A camera helicopter carries its flight electronics in the nose, between two frame sides 60 mm apart. This part holds them. All positions are from its centre.

- Rests on two 8 mm square cross bars, 55 mm ahead and 55 mm behind. Each has M3 threads 16 mm either side of the middle.
- A speed controller, 46 mm wide, 92 mm long and 190 g, hangs below. Its M3 threads are 18 mm to each side and 40 mm fore and aft.
- An autopilot, 44 x 94 mm and 75 g, stands on top on a bonded foam pad, 42 x 68 mm and 5 mm thick.
- Screw heads must clear pad and autopilot.
- Hard landing: ten times the weight of both units, 26 N.
- Dry, dusty air, -10 to 40 °C.
- 60 a year.

Everything that meets this part is flat, so a flat plate does the job: 2 mm 6061-T6, laser-cut with all its holes, with no bends and no tooling.

It measures 59 x 122 mm. The width leaves 0.5 mm to each frame side, and the length covers both bars. Eight 3.4 mm holes take the M3 screws. The controller's screws go in from above, 40 mm from the middle, so their heads lie beyond the ends of the 68 mm pad and under the autopilot, which the pad lifts 5 mm.

A 22 x 48 mm window saves about 6 g. The pad still bears on a rim 10 mm wide all round. Beside the window 37 mm of plate remains. If all 26 N acted in mid-span, between bars 110 mm apart, the stress there would be 29 MPa (715 N mm / 24.7 mm³), about a tenth of the alloy's yield strength.

The part in CadQuery (millimetres):

```python
"""Nose deck."""

import cadquery as cq

CLEAR = {3: 3.4, 4: 4.5}  # clearance holes
PLATE = 2
FRAME_IN = 30  # inner face of each frame side
DECK_BARS = (-228, -118)
BAR_SCREW_X = 16
AVIONICS_Y = -173
CONTROLLER_SCREWS = [(x, y) for x in (-18, 18) for y in (-40, 40)]


def make_nose_deck():
    window = cq.Workplane("XY").rect(22, 48).extrude(PLATE).edges("|Z").fillet(6)
    bar_screws = [(s * BAR_SCREW_X, y - AVIONICS_Y) for s in (-1, 1) for y in DECK_BARS]
    return (
        cq.Workplane("XY")
        .rect(2 * FRAME_IN - 1, DECK_BARS[1] - DECK_BARS[0] + 12)
        .extrude(PLATE)
        .edges("|Z")
        .fillet(4)
        .cut(window)
        .faces(">Z")
        .workplane(origin=(0, 0, 0))
        .pushPoints(bar_screws + CONTROLLER_SCREWS)
        .hole(CLEAR[3])
    )


result = make_nose_deck()
```
